- Holds a removable safety key under a robotic mower: the key goes in from below, turns 45 degrees and stays.
- Datum: the key's axis and the flat chassis face on which the holder lies. Above that face is a blind bore 24.5 mm across.
- The key has a round shank of 14 mm and two opposite lugs, together 21 mm long and 6 mm wide, which rest on the holder's upper face.
- A foam ring on the key, 23.5 mm inside and 32 mm outside, presses on the lower face and should seal all round.
- Two 2.9 mm self-tapping screws, 21.5 mm to either side of the axis.
- The key's flange is 34 mm across and turns just below.
- Someone may pull at the locked key with 50 N.
- Wet grass and hose water; 30,000 a year.

The lugs need a slot to pass and a face to rest on, so a flat plate does the whole job. It is moulded in ASA, 2.5 mm thick, with no undercut.

The middle hole is 14.4 mm for the 14 mm shank, and the slot 22 x 6.6 mm for the lugs. The slot's corners lie 11.5 mm from the axis, just inside the foam ring's bore at 11.75 mm. The ring therefore closes on an unbroken face, and the plate is made 32 mm across to carry all of it.

Two ears, 9 mm wide, take the screws. Their heads, about 5.5 mm across, start 18.7 mm from the axis, outside the key's flange at 17 mm.

With a 50 N pull the locked lugs load the plate 6.3 mm to each side of its middle. The moment there is 25 N x (21.5 − 6.3) mm = 380 N mm over 18.3 mm³, or 21 MPa, about half of what ASA bears.

The model, in CadQuery:

```python
"""Key holder."""

import math
import cadquery as cq

SCREW_SMALL = (2.9, 9.5, 2.3, 3.2, 6.4)
KEY_SCREWS = 21.5


def round_about(count, radius, start=0.0):
    return [(radius * math.cos(a := math.radians(start + 360 * k / count)), radius * math.sin(a)) for k in range(count)]


opening = (
    cq.Workplane("XY")
    .circle(7.2)
    .extrude(-2.5)
    .union(cq.Workplane("XY").rect(22, 6.6).extrude(-2.5))
)

holder = (
    cq.Workplane("XY")
    .circle(16)
    .extrude(-2.5)
    .union(cq.Workplane("XY").slot2D(2 * KEY_SCREWS + 9, 9).extrude(-2.5))
    .cut(opening)
    .pushPoints(round_about(2, KEY_SCREWS))
    .circle(SCREW_SMALL[3] / 2)
    .cutBlind(-2.5)
)

result = holder
```
